- Holds down the suction fan of a floor robot and leads its exhaust to the rear wall. Origin: fan axis, heights from the floor, rear +y.
- Fan: 58 mm in diameter from z 46.4 to 63.4, then 54 mm up to z 77.4. A foam ring on top is to be squeezed to 1.4 mm. The fan stands on a like ring, squeezed as much, on the suction duct's deck at z 45. This deck ends 31.5 mm behind the axis; from there to the rear wall the space below is open to the robot's body.
- Fan outlet: x −6 to 14, running to y 38.
- Rear wall: an arc of 171.6 mm radius about (115,−74), with exhaust slots behind it.
- Screw bosses for 2.9 mm screws, tops at z 45: (−36.5,−4), (23,−28), (−14,33).
- The fan's cable leaves its side at z 74, 25° from x toward y.
- Ceiling at z 81.
- Fan mass 140 g, 62,000 rpm; warm, fairly clean air.
- 200,000 a year.

The fan needs a clamp and its air a channel, and one hood is to do both. It is ABS with 1.6 mm walls; the filtered air is only warm and the loads are small.

Its roof lies at z 78.8, exactly the squeezed foam above the fan, so tightening the screws sets the pressure on the seals. The outside ends at z 80.4, under the ceiling.

The side walls stand at least 0.6 mm off the fan, so only foam touches it and vibration stays inside. From the fan's outlet a channel runs on to the curved rear wall, widening from 21 to 21.6 mm, and is trimmed to the same arc.

The channel has a floor from y 39 to the arc, with its underside at z 45. Without it, over the 9 to 27 mm between the fan's outlet and the rear wall, about 400 mm² would lie open underneath, and much of the exhaust would blow down into the body. The floor begins 1 mm behind the outlet, so that the hood can come down over the fan; the gaps round the outlet, 1 mm behind it and 0.8 mm beside it, still leak some exhaust.

Three ears, 2 mm thick, reach the bosses. A notch 6 mm wide lets the cable out, and the top has a 26 mm hole over the fan's centre. The core forms the inside as far as y 39. One slide reaches in from the rear and forms the channel above its floor; the slide's draft of 0.6° thickens the channel's floor, walls and roof from 1.6 mm at the rear to 1.9 mm at y 39.

The part in FreeCAD (millimetres):

```python
"""Fan cover. The origin here is the robot's centre, with the fan's axis at (-115, 74); heights are the brief's."""

import math
import FreeCAD as App
import Part
from FreeCAD import Vector

WALL = 2
THIN = 1.6
DRAFT = 0.6
SHUT_OFF = 3  # lean of an edge along which the mould's halves shut on each other
BIG_CLEAR = 3.2
FOAM = 2
SQUEEZED = 0.7
REAR_R = 171.6
FAN, FAN_D, FAN_Z, FAN_SCREWS = (-115, 74), 58, (46.4, 77.4), [(-151.5, 70), (-92, 46), (-129, 107)]
FAN_LEAD = 25
CHANNEL_Y = 39  # behind the fan's axis: here the core ends, and the channel's floor begins

X, Z = Vector(1, 0, 0), Vector(0, 0, 1)


def sin(degrees):
    return math.sin(math.radians(degrees))


def cos(degrees):
    return math.cos(math.radians(degrees))


def tan(degrees):
    return math.tan(math.radians(degrees))


def polar(r, angle, start=(0, 0)):
    return (start[0] + r * cos(angle), start[1] + r * sin(angle))


SEAL_GAP = SQUEEZED * FOAM
FAN_DECK = FAN_Z[0] - SEAL_GAP


def block(x0, x1, y0, y1, z0, z1, lean=DRAFT):
    """A box whose sides lean in by the draft from z0 up."""
    s = (z1 - z0) * tan(lean)
    # a wedge tapers along its y, which is then turned up to z
    solid = Part.makeWedge(x0, z0, -y1, -y1 + s, x0 + s, x1, z1, -y0, -y0 - s, x1 - s)
    solid.rotate(Vector(), X, 90)
    return solid


def disc(d, at, z0, z1):
    """A round whose side leans in by the draft from z0 up; its seam is at the rear."""
    height = z1 - z0
    solid = Part.makeCone(d / 2, d / 2 - height * tan(DRAFT), height, Vector(at[0], at[1], z0))
    solid.rotate(Vector(at[0], at[1], 0), Z, 90)
    return solid


def link(a, ra, b, rb, z0, z1):
    """Two circles and the tangents between them."""
    heading = math.degrees(math.atan2(b[1] - a[1], b[0] - a[0]))
    flare = math.degrees(math.acos((ra - rb) / math.dist(a, b)))
    tail = [Vector(*polar(ra, heading + t, a), z0) for t in (flare, 180, -flare)]
    nose = [Vector(*polar(rb, heading + t, b), z0) for t in (-flare, 0, flare)]
    wire = Part.Wire([
        Part.Arc(*tail).toShape(),
        Part.makeLine(tail[2], nose[0]),
        Part.Arc(*nose).toShape(),
        Part.makeLine(nose[2], tail[0]),
    ])
    return Part.Face(wire).extrude(Vector(0, 0, z1 - z0))


def holes(d, places, z0, z1):
    """Round holes; their seams face along the fan's lead."""
    tools = []
    for x, y in places:
        tool = Part.makeCylinder(d / 2, z1 - z0, Vector(x, y, z0))
        tool.rotate(Vector(x, y, 0), Z, FAN_LEAD)
        tools.append(tool)
    return tools


def fan_outlet(more, length, z0, z1):
    return block(FAN[0] - 6 - more, FAN[0] + 14 + more, FAN[1], FAN[1] + length, z0, z1)


def fan_room(mouth, floor, r):
    """Round the fan, and on to just behind its outlet; the walls meet the floor in a radius."""
    rounded = []
    for room in (disc(FAN_D + 1.6, FAN, mouth, floor), fan_outlet(0.8, CHANNEL_Y, mouth, floor)):
        rounded.append(room.makeFillet(r, [e for e in room.Edges if e.BoundBox.ZMin > floor - 0.1]))
    return rounded[0].fuse(rounded[1]).removeSplitter()


def exhaust_channel(low, high, rear, front):
    """The channel from the rear wall inwards; its sides lean as the hood's walls do."""
    x0, x1, r = FAN[0] - 6.8, FAN[0] + 14.8, THIN / 2
    length = rear - front
    inset_low = r * tan(DRAFT) + r / cos(DRAFT)
    inset_high = (high - low - r) * tan(DRAFT) + r / cos(DRAFT)
    corners = [
        (x1 - inset_low, low + r, 270, 360 + DRAFT),
        (x1 - inset_high, high - r, DRAFT, 90),
        (x0 + inset_high, high - r, 90, 180 - DRAFT),
        (x0 + inset_low, low + r, 180 - DRAFT, 270),
    ]

    def section(radius, depth):
        arcs = [Part.makeCircle(radius, Vector(x, y, depth), Z, a0, a1) for x, y, a0, a1 in corners]
        edges = []
        for arc, following in zip(arcs, arcs[1:] + arcs[:1]):
            edges += [arc, Part.makeLine(arc.valueAt(arc.LastParameter), following.valueAt(following.FirstParameter))]
        return Part.Wire(edges)

    channel = Part.makeLoft([section(r, 0), section(r - length * tan(DRAFT), length)], True, True)
    channel.rotate(Vector(), X, 90)
    channel.translate(Vector(0, rear, 0))
    return channel


def fan_cable_notch():
    top = FAN_Z[1] + SEAL_GAP
    notch = block(0, 40, -3, 3, top - 8, top + THIN, -SHUT_OFF)
    notch.rotate(Vector(), Z, FAN_LEAD)
    notch.translate(Vector(FAN[0], FAN[1], 0))
    return notch


deck, top = FAN_DECK, FAN_Z[1] + SEAL_GAP

part = disc(FAN_D + 4.8, FAN, deck, top + THIN)
for at in FAN_SCREWS:
    part = part.fuse(link(FAN, 8, at, 3.4, deck, deck + WALL)).removeSplitter()
outlet = fan_outlet(THIN + 0.8, 80, deck, top + THIN).common(disc(2 * REAR_R, (0, 0), deck, top + THIN))
part = part.fuse(outlet).removeSplitter()
part = part.cut(fan_room(deck, top, THIN / 2))
part = part.cut(exhaust_channel(deck + THIN, top, FAN[1] + 67, FAN[1] + CHANNEL_Y - 2))  # the slide draws out to the rear, and leaves a floor
for hole in holes(BIG_CLEAR, FAN_SCREWS, deck, deck + WALL) + holes(26, [FAN], top, top + THIN):
    part = part.cut(hole)
part = part.cut(fan_cable_notch())

result = part.removeSplitter()
Part.show(result)
```
